We need the spring housing for a hand-set regulator. It sits in a 64 mm recess, 3 mm deep, whose floor is the datum. Below that are a 48.9 mm bore for a 45 x 2 O-ring, then an M48 x 1.5 thread from 3.7 to 8.4 mm down, in a socket 11 mm deep.

Inside stand a 31.8 mm spring and its 32.6 mm button, reaching 18.2 mm up. An adjusting screw's 15.9 mm collar, with a 13 x 1.5 O-ring, travels above the button between 19 and 32 mm and must stay sealed. An M18 x 1 bush screws in from the top, with its head resting at 39 mm. It pulls upward with 1.22 kN.

A turning knob surrounds the housing. At its lowest it leaves 40.9 mm of diameter up to 29 mm, then 35 mm narrowing to 27 at 43. Assembly torque is 60 N m. 3,000 a year; no process gas.

Strength is easy here, so the knob and the spring set the shape. A 40 mm neck stays clear of the turning knob, and a 33 mm bore clears the button, leaving 3.5 mm of wall. Above 28.5 mm the neck steps in to a 24 mm boss, which fits the knob's narrowing core and holds the bush.

The spring bore ends at 19.5 mm. From there a 16 mm bore guides and seals the screw's collar, with a tapered mouth so that the O-ring enters uncut.

The two spanner flats, 34 mm across, lie near the top of the neck. Lower down, over the 33 mm bore, they would leave only 0.5 mm of wall. Above the bore's end they leave 9 mm.

At the bottom, the relief behind the M48 thread is also the O-ring groove, and a 3 mm flange fills the recess flush. The piece is turned from 303 in two settings, and the flats are milled.

CAD program (build123d, mm):

```python
"""Bonnet: the spring housing. Z = 0 is the top of its flange, 3 mm above the recess floor that is the brief's datum."""

from build123d import *

EDGE = 0.4
RELIEF_W, RELIEF_OUT, RELIEF_IN = 2.65, 2.2, 0.6  # thread reliefs: width of the M48's, then on diameter how far it lies under its thread and the M18's over its own
PILOT_OVER = 0.7
MOUTH_H = 1
FLANGE_D = 63.4
FLANGE_H = 3
NECK_D, NECK_FILLET = 40, 1.5
NECK_H, NECK_AF, FLAT_H, BOSS_D, BONNET_H = 25.5, 34, 7.5, 24, 36
BONNET_THREAD = 48
BONNET_SPIGOT = 10
BONNET_BORE = 33
CEILING = 16.5
BUSH_THREAD = 18
BUSH_DEPTH = 8
FINE_RELIEF = 2
STOP_BORE = 16
UP = (Align.CENTER, Align.CENTER, Align.MIN)


def rod(d, z0, z1, mode=Mode.ADD):
    """A round step on the axis."""
    with Locations((0, 0, z0)):
        Cylinder(d / 2, z1 - z0, align=UP, mode=mode)


def bore(d, z0, z1):
    rod(d, z0, z1, Mode.SUBTRACT)


def flats(af, z0, z1, start, count=2):
    """Evenly spaced flats, each af / 2 from the axis."""
    with Locations((0, 0, z0)), PolarLocations(af / 2, count, start):
        Box(af, 2 * af, z1 - z0, align=(Align.MIN, Align.CENTER, Align.MIN), mode=Mode.SUBTRACT)


def taper(d0, d1, z0, z1, mode=Mode.SUBTRACT):
    with Locations((0, 0, z0)):
        Cone(d0 / 2, d1 / 2, z1 - z0, align=UP, mode=mode)


def rims(builder, *places):
    """The round edges at each (diameter, z)."""
    rounds = builder.edges().filter_by(GeomType.CIRCLE)
    return [e for e in rounds for d, z in places if abs(2 * e.radius - d) < 1e-3 and abs(e.arc_center.Z - z) < 1e-3]


bottom, groove_top, socket_z = -FLANGE_H - BONNET_SPIGOT, -FLANGE_H - MOUTH_H, BONNET_H - BUSH_DEPTH
with BuildPart() as bonnet:
    rod(BONNET_THREAD, bottom, groove_top - RELIEF_W)
    rod(BONNET_THREAD - RELIEF_OUT, groove_top - RELIEF_W, groove_top)
    rod(BONNET_THREAD + PILOT_OVER, groove_top, -FLANGE_H)
    rod(FLANGE_D, -FLANGE_H, 0)
    rod(NECK_D, 0, NECK_H)
    rod(BOSS_D, NECK_H, BONNET_H)
    fillet(rims(bonnet, (NECK_D, 0)), NECK_FILLET)
    bore(BONNET_BORE, bottom, CEILING)
    taper(STOP_BORE + 2 * EDGE, STOP_BORE, CEILING, CEILING + 2 * EDGE)  # lead-in for the O-ring on the screw's collar
    bore(STOP_BORE, CEILING, BONNET_H)
    bore(BUSH_THREAD, socket_z, BONNET_H)
    bore(BUSH_THREAD + RELIEF_IN, socket_z, socket_z + FINE_RELIEF)
    chamfer(rims(bonnet, (BONNET_THREAD, bottom), (BONNET_BORE, bottom), (NECK_D, NECK_H)), RELIEF_OUT / 2)
    chamfer(rims(bonnet, (BOSS_D, BONNET_H), (BUSH_THREAD, BONNET_H), (FLANGE_D, -FLANGE_H)), EDGE)
    chamfer(rims(bonnet, (FLANGE_D, 0)), EDGE / 2)
    flats(NECK_AF, NECK_H - FLAT_H, NECK_H, 0)

result = bonnet.part
```
